This column carries the wheelhead of a bench tool grinder. It is swung and the head raised by hand, then both are clamped. Heights are from its lower end, which stands on the floor of an 80 H7 socket, 98 mm deep.

- **Housing:** an 80 H6 bore slides 140 mm and must keep its angle. Its rear vee key, 30 degrees a side with its tip 6.15 mm wide and 36 mm from the axis, works between 123 and 303 mm.
- **Stop screw:** a 7 mm point at 35 mm, reaching to 35.5 mm from the axis. It stands at the socket's rear, holds the column down and limits the swing to 125 degrees, read at the socket's top: seen from above, 70 anticlockwise and 55 clockwise from where the key faces the screw.
- **Lift nut:** flange 66 x 10 mm with its top at 327 mm, pilot 42 x 10 mm, three M5 screws on a 54 mm circle, one of them at the front, load 400 N. The screw below it carries a 22 mm collar.
- **Cap:** comes down to 337 mm.

The wheel puts 60 N sideways, 380 mm up and 265 mm out. Dust is constant. 500 a year.

Stiffness and a true sliding surface matter here, not strength. The column is a C45 tube, turned and then ground to 79.98 mm, 335 mm long. With 60 N acting 282 mm above the socket, a plain tube bends 60 x 282³ / (3 x 206,000 x 1.89 million) = 0.001 mm. The 265 mm arm also twists the 205 mm between the socket and the key's highest place, which moves the wheel 60 x 265² x 205 / (79,000 x 3.77 million) = 0.003 mm. That makes 0.004 mm in all.

The 40 mm bore gives room for the lift screw. It costs a sixteenth of the stiffness and saves a quarter of the weight.

A vee keyway lets the key be pressed in until no shake is left, which parallel sides would not allow. It starts 5 mm below the key's lowest place.

The stop screw's point runs in a groove 8 mm wide and 5 mm deep. Holes for two 6 mm pins, 146 degrees apart, leave the point 125 degrees of swing.

The top is bored out to 67 mm, 18 mm deep, to sink the nut. That leaves 1.5 mm behind the keyway, but the key stops 14 mm below. A scribed line at the front reads the swing.

The part in CadQuery (millimetres):

```python
"""Column. Ground hollow bar with the housing's vee keyway, the lift nut's seat and the groove that keeps it in its socket. Origin: its lower end."""

import math
import cadquery as cq

PIN_PRESS = 0.02
LEAD_IN = 0.5
COLUMN_FIT = 0.02
PITCH = {2: 0.4, 3: 0.5, 4: 0.7, 5: 0.8, 6: 1, 8: 1.25, 10: 1.5, 12: 1.75, 14: 1.5, 16: 2}  # coarse, but for M14
SOCKET_TOP = 198
SOCKET_FLOOR = 100
FEED_COLLAR_T = 6
THRUST_T = 9
THRUST_WEB = 9
OUTER_THRUST = 34
INNER_THRUST = OUTER_THRUST + THRUST_WEB
FEED_COLLAR = INNER_THRUST + THRUST_T + FEED_COLLAR_T
LIFT_SEAT_Z = 500
COLUMN_D = 80
COLUMN_SWING = 13
SWING_RANGE = (-68, 57)
COLUMN_TOP, COLUMN_BORE, COLUMN_EDGE, GROOVE_Z, GROOVE_W, GROOVE_DEPTH = 435, 40, 1.5, 135, 8, 5
STOP_POINT_D = 7
STOP_POINT_R = COLUMN_D / 2 - GROOVE_DEPTH + 0.5
SWING_PIN_D = 6
SWING_PIN_L = 14
KEY_L = 40
KEY_DEPTH = 5
KEY_Z = 258
KEY_FLOOR_W = 5
KEY_FLANK = 30
LIFT_RANGE = (-15, 125)
LIFT_NUT_D = 42
LIFT_NUT_PILOT = 10
LIFT_NUT_FLANGE = 66
LIFT_NUT_FLANGE_T = 10
LIFT_NUT_CIRCLE = 54
LIFT_NUT_TOP = LIFT_SEAT_Z - FEED_COLLAR + LIFT_RANGE[0]


def tan(angle):
    return math.tan(math.radians(angle))


def polar(radius, angle):
    return radius * math.cos(math.radians(angle)), radius * math.sin(math.radians(angle))


def core_size(kind, d):
    """The drill that goes before a tap or reamer."""
    less = PITCH[d] if kind == "tap" else 0.25 if d > 13 else 0.2
    return math.floor(20 * (d - less) + 0.01) / 20


def drill_point(d):
    return d / 2 / tan(59)


def hole_cutter(kind, d, depth):
    """A hole from the origin up; under a blind thread or fit the drill goes deeper."""
    core = core_size(kind, d)
    core_depth = depth + (3 * PITCH[d] if kind == "tap" else 2)
    return (
        cq.Workplane("XZ")
        .polyline([
            (0, 0), (d / 2, 0), (d / 2, depth), (core / 2, depth),
            (core / 2, core_depth), (0, core_depth + drill_point(core)),
        ])
        .close()
        .revolve(360, (0, 0, 0), (0, 1, 0))
    )


COLUMN_L, COLUMN_SEAT, COLUMN_GROOVE, KEYWAY_START = (z - SOCKET_FLOOR for z in (
    COLUMN_TOP, LIFT_NUT_TOP - LIFT_NUT_FLANGE_T, GROOVE_Z, KEY_Z + LIFT_RANGE[0] - KEY_L / 2 - 5))
COLUMN_MARK, COLUMN_MARK_Y = [SOCKET_TOP - SOCKET_FLOOR + z for z in (1, 13)], 0.3 - COLUMN_D / 2
LIFT_NUT_SCREWS = [polar(LIFT_NUT_CIRCLE / 2, angle) for angle in (30, 150, 270)]
SWING_GAP = math.degrees(math.atan2(STOP_POINT_D / 2, STOP_POINT_R) + math.asin(SWING_PIN_D / 2 / math.hypot(STOP_POINT_D / 2, STOP_POINT_R)))
SWING_PINS = [90 - COLUMN_SWING - swing - math.copysign(SWING_GAP, swing) for swing in SWING_RANGE]

column = (
    cq.Workplane("XY")
    .circle((COLUMN_D - COLUMN_FIT) / 2)
    .circle(COLUMN_BORE / 2)
    .extrude(COLUMN_L)
    .faces("<Z or >Z")
    .edges()
    .chamfer(COLUMN_EDGE)
)
mark = (
    cq.Workplane("XZ", origin=(0, COLUMN_MARK_Y, sum(COLUMN_MARK) / 2))
    .slot2D(COLUMN_MARK[1] - COLUMN_MARK[0] + 0.1, 0.1, 90)
    .extrude(1, taper=-45)
)
column = column.cut(mark)

# Nut seat, keyway and groove
seat = cq.Workplane("XY", origin=(0, 0, COLUMN_SEAT)).circle((LIFT_NUT_FLANGE + 1) / 2).extrude(COLUMN_L)
pilot = cq.Workplane("XY", origin=(0, 0, COLUMN_SEAT)).circle(LIFT_NUT_D / 2).extrude(-(LIFT_NUT_PILOT + 2))
keyway = (
    cq.Workplane("ZX", origin=(0, COLUMN_D / 2 - KEY_DEPTH, COLUMN_L))
    .slot2D(2 * (COLUMN_L - KEYWAY_START), KEY_FLOOR_W)
    .extrude(KEY_DEPTH + 1, taper=-KEY_FLANK)
)
groove = (
    cq.Workplane("XY", origin=(0, 0, COLUMN_GROOVE - GROOVE_W / 2))
    .circle(COLUMN_D / 2 + 10)
    .circle(COLUMN_D / 2 - GROOVE_DEPTH)
    .extrude(GROOVE_W)
)
column = column.cut(seat).cut(pilot).cut(keyway).cut(groove)

# Lift nut screws
screw_hole = hole_cutter("tap", 5, 10).rotate((0, 0, 0), (1, 0, 0), 180)
for x, y in LIFT_NUT_SCREWS:
    column = column.cut(screw_hole.translate((x, y, COLUMN_SEAT)))

# Swing stop pins
pin_hole = (
    hole_cutter("ream", SWING_PIN_D - PIN_PRESS, SWING_PIN_L + LEAD_IN - GROOVE_DEPTH)
    .rotate((0, 0, 0), (0, 1, 0), -90)
    .translate((COLUMN_D / 2 - GROOVE_DEPTH, 0, COLUMN_GROOVE))
)
for angle in SWING_PINS:
    column = column.cut(pin_hole.rotate((0, 0, 0), (0, 0, 1), angle))

result = column
```
